Body of a plug-in valve pod; 3,000 a year. Stations from its rear face, angles from the side, 90° up.

- Housing: bore 33 to 33.3; seat 30° to the axis, 35.3 across at 15; groove on top, 3.1 wide, from 9 forwards, open to radius 18.5.
- Hand nut: lip with a 35.6 bore bears at 17, with 180 N.
- Loading nut: thread 20 × 1, stations 0.5 to 9.5, pushes forwards with 1,010 N. Its setting must stay.
- Bearing, springs and shaft shoulder: 16 across, 13 to 30.5.
- Shaft stop pin: 3 across at 27.8, tip at radius 11.5; it must stop at 60° and 120°, at up to 1.77 N m.
- Front ring: sits at 31, 35.2 across. Three M4 screws at radius 13 (30°, 150°, 270°) reach 7 in and return the 1,010 N; 2.5 mm pins at radius 14 (0°, 170°) stand 3 in.

Spigot, cone, flange, bore and thread must share an axis, so they are turned in one chucking, from 6061 aluminium to keep the pod light in the hand.

The 32.8 mm spigot slides in freely and the cone does the centring. The flange is 37 mm across, enough for the nut's lip. The inside thread runs 11.5 mm deep, with a relief behind it, and the bore of 17 mm clears the springs. An M3 cross hole at 5 mm takes a set screw that locks the loading nut.

A pocket in the front face, 5.5 mm deep, ends the stroke. Its flanks lie 1.5 mm off the pin's two centre lines, half the pin's width, so the swing is 60°. At a stall the pin presses with 1,770 / 10 = 177 N along a line, and the flank's wear needs a life test.

A clocking pin pressed in on top stands 1.9 mm proud. The body is anodised, with its fits masked.

The model, in FreeCAD:

```python
"""Pod body."""

import FreeCAD as App
import Part
from FreeCAD import Vector
from math import cos, radians, sin, tan

PRESS, SLIP = 0.02, 0.03  # an m6 pin's hole is reamed so much under or over
M3 = 3
M4 = 4
RIM = 77
NOSE_D = 37
CONE_L = 2.2
CONE_ANGLE = 30
POD_D, BODY_L = 35, 31
SPIGOT_D, SPIGOT_L, COLLAR_T, BODY_BORE = 32.8, 15, 2, 17
CLOCK_PIN, CLOCK_Z, CLOCK_TIP_R = (3, 6), 11, 18.3
LOAD_D = 20
LOAD_DEPTH = 11.5
LOAD_RELIEF = 2.5
LOCK_Z = 5
STROKE = 60
STOP_PIN = (3, 8)
POCKET_R = 14
POCKET_H = 5.5
SCREW_R = 13
SCREW_ANGLES = (30, 150, 270)
SCREW_TAP = 8.5
DOWEL = (2.5, 8)
DOWEL_R = 14
DOWEL_ANGLES = (0, 170)
DOWEL_HOLE = 4
PIN_ROOM = 0.5  # under a pin in its blind hole


def polar(r, angle):
    return r * cos(radians(angle)), r * sin(radians(angle))


def ring_of(r, angles, z=0):
    return [Vector(*polar(r, a), z) for a in angles]


def turned(*points):
    """A solid of revolution about z from its (radius, z) outline."""
    outline = [Vector(r, 0, z) for r, z in points]
    face = Part.Face(Part.makePolygon(outline + outline[:1]))
    return face.revolve(Vector(0, 0, 0), Vector(0, 0, 1), 360)


def cone_r(z):
    return SPIGOT_D / 2 + (z - RIM + CONE_L) * tan(radians(CONE_ANGLE))


BODY_OUTLINE = [(SPIGOT_D / 2 - 0.8, 0), (SPIGOT_D / 2, 0.8), (SPIGOT_D / 2, SPIGOT_L - CONE_L), (cone_r(RIM), SPIGOT_L), (NOSE_D / 2, SPIGOT_L),
                (NOSE_D / 2, SPIGOT_L + COLLAR_T), (POD_D / 2, SPIGOT_L + COLLAR_T), (POD_D / 2, BODY_L - 0.8), (POD_D / 2 - 0.8, BODY_L)]
POCKET_CORNER = 2


def stop_pocket():
    """The stop pin's swing; its two flanks end the stroke."""
    apex = STOP_PIN[0] / 2 / sin(radians(STROKE / 2))
    floor = BODY_L - POCKET_H
    tip = Vector(0, -apex, floor)
    flanks = [tip + v for v in ring_of(POD_D, (90 - STROKE / 2, 90 + STROKE / 2))]
    wedge = Part.Face(Part.makePolygon([tip, *flanks, tip])).extrude(Vector(0, 0, POCKET_H))
    pocket = wedge.common(Part.makeCylinder(POCKET_R, POCKET_H, Vector(0, 0, floor)))
    corners = [e for e in pocket.Edges if e.BoundBox.ZLength > POCKET_H / 2]
    return pocket.makeFillet(POCKET_CORNER, corners)


body = turned(*BODY_OUTLINE, (BODY_BORE / 2, BODY_L), (BODY_BORE / 2, LOAD_DEPTH + LOAD_RELIEF), (LOAD_D / 2 + 0.2, LOAD_DEPTH + LOAD_RELIEF),
              (LOAD_D / 2 + 0.2, LOAD_DEPTH), (LOAD_D / 2, LOAD_DEPTH), (LOAD_D / 2, 0))
body = body.cut(stop_pocket())

down = Vector(0, 0, -1)
inward = Vector(0, -1, 0)
holes = []
for p in ring_of(SCREW_R, SCREW_ANGLES, BODY_L):
    holes.append(Part.makeCylinder(M4 / 2, SCREW_TAP, p, down))
    holes.append(Part.makeCylinder(1.65, SCREW_TAP + 2, p, down))
for p in ring_of(DOWEL_R, DOWEL_ANGLES, BODY_L):
    holes.append(Part.makeCylinder((DOWEL[0] + SLIP) / 2, DOWEL_HOLE, p, down))
holes.append(Part.makeCylinder((CLOCK_PIN[0] - PRESS) / 2, CLOCK_PIN[1] + PIN_ROOM, Vector(0, CLOCK_TIP_R, CLOCK_Z), inward))
holes.append(Part.makeCylinder(M3 / 2, NOSE_D / 2 - BODY_BORE / 2, Vector(0, NOSE_D / 2, LOCK_Z), inward))
for hole in holes:
    body = body.cut(hole)

result = body
Part.show(result)
```
